A short hydraulic cylinder tilts the forks of a reach truck. Its rod pushes a pair of lugs, and this pin joins them.

From the rod's axis outward: the rod's eye reaches to 20 and has a 25.08 bore. On each side a lug lies from 21 to 40.05, with an upright slot 25.6 wide. As the forks tilt by 7° in all, the pin slides about half a millimetre in the slots, so the lugs must never be clamped.

The cylinder can push with 90 kN at its relief pressure, half to each lug. Behind the pin a fixed plate comes within 29 of its axis. The pin goes in from the side and must come out again for service with hand tools. We need 300 a year, for dry indoor trucks.

At 90 kN each lug takes 45 kN, centred 30.5 mm from the rod's axis, while the eye spreads its push over 40 mm. The bending moment is 45 kN × (30.5 − 10) mm = 0.92 kN·m, or about 600 MPa in a 25 mm pin. That calls for hardened 42CrMo4, and the ground surface also stands the small sliding in the slots.

The shank is 24.98 mm, a free running fit in the eye, with 0.1 mm of play. It is 83 mm long where eye and lugs take up 80.1, so 2.9 mm of end play remains once the end is closed. Rolled plate of this gauge can come about 1 mm thicker than nominal, so eye and lugs may take up 82.1, which still leaves 0.9 mm. A pin of 81 mm would then be 1.1 mm too short, and the washer would clamp the lugs.

One end has a 36 mm head, 6 mm thick, which clears the plate behind by 11 mm. The other has an M8 thread for a screw and washer, so the pin comes out with a key, while grips hold the head. It is turned on a centre, ground and blackened.

The part in CadQuery (millimetres):

```python
"""Tilt pin. z runs along it from under the head; the rod's axis crosses it at half its length, z = TILT_PIN_L / 2."""

import cadquery as cq

PITCH = {8: 1.25}
AXLE_D = 25
AXLE_HEAD = 36
TILT_PIN_L = 83  # leaves end play even where the lugs' rolled plates come thick

length = TILT_PIN_L

r = AXLE_D / 2 - 0.01
p = (
    cq.Workplane("XZ")
    .polyline([(0, -6), (AXLE_HEAD / 2 - 1, -6), (AXLE_HEAD / 2, -5), (AXLE_HEAD / 2, 0), (r, 0), (r, length - 1), (r - 1, length), (0, length)])
    .close()
    .revolve(360, (0, 0, 0), (0, 1, 0))
)

# Blind tapped hole, drilled three pitches deeper than its thread.
d, depth = 8, 19
pitch = PITCH[d]
p = (
    p.faces(">Z")
    .workplane(origin=(0, 0, length))
    .hole(d, depth)
    .cut(
        cq.Workplane("XY", origin=(0, 0, length))
        .circle(round(d - pitch + 0.01, 1) / 2)
        .extrude(-(depth + 3 * pitch))
    )
)

result = p
```
